Inside a vacuum chamber, users fasten the positive wire of a type K sensor to this terminal with an M2 screw and nut. It sits on the end of a 1.3 mm conductor of the positive alloy and may overlap its last 15 mm. With the conductor's end as datum, the screw's centre lies 5.5 mm beyond it, and the terminal should end within 10 mm. A negative conductor, also 1.3 mm, runs parallel at 7.9 mm between centres and must stay at least 3 mm clear. The terminal must add no false voltage, stand 450 °C bakes and hold no trapped gas or plating. Two are used per product, so 4,000 a year.

To add no voltage, the terminal is cut from KP strip, the same alloy as its conductor. A flat laser-cut blank needs no forming tool at 4,000 a year, and tumbling takes off the burr.

The strip is 0.8 mm thick and 2.4 mm wide, with a round nose. It laps the conductor for 15 mm, with room for several spot welds, and the open line contact beside them traps no gas.

Past the conductor it widens to a 5 mm square with 0.4 mm corners. The 2.5 mm hole passes an M2 screw and leaves 1.25 mm of metal at each side. The square's edge stays 7.9 − 2.5 − 0.65 = 4.75 mm from the negative conductor. The whole tab is 23 mm long and ends 8 mm past the conductor.

The part in OpenSCAD (millimetres):

```openscad
// Tab KP.

$fn = 96;

STRIP_T = 0.8;
STRIP_W = 2.4;
STRIP_CORNER = 0.4;
TAB_L = 23;
TAB_END = 5;
TAB_HOLE = 2.5;

// A strip along x, its round nose at the origin.
module round_nosed(length, width) {
    hull() {
        translate([width / 2, 0])
            circle(d = width);
        translate([width / 2, -width / 2])
            square([length - width / 2, width]);
    }
}

module rounded_square(size, r) {
    offset(r = r)
        square(size - 2 * r, center = true);
}

linear_extrude(height = STRIP_T)
    difference() {
        union() {
            round_nosed(TAB_L - TAB_END / 2, STRIP_W);
            translate([TAB_L - TAB_END / 2, 0])
                rounded_square(TAB_END, STRIP_CORNER);
        }
        translate([TAB_L - TAB_END / 2, 0])
            circle(d = TAB_HOLE);  // for an M2 screw
    }
```
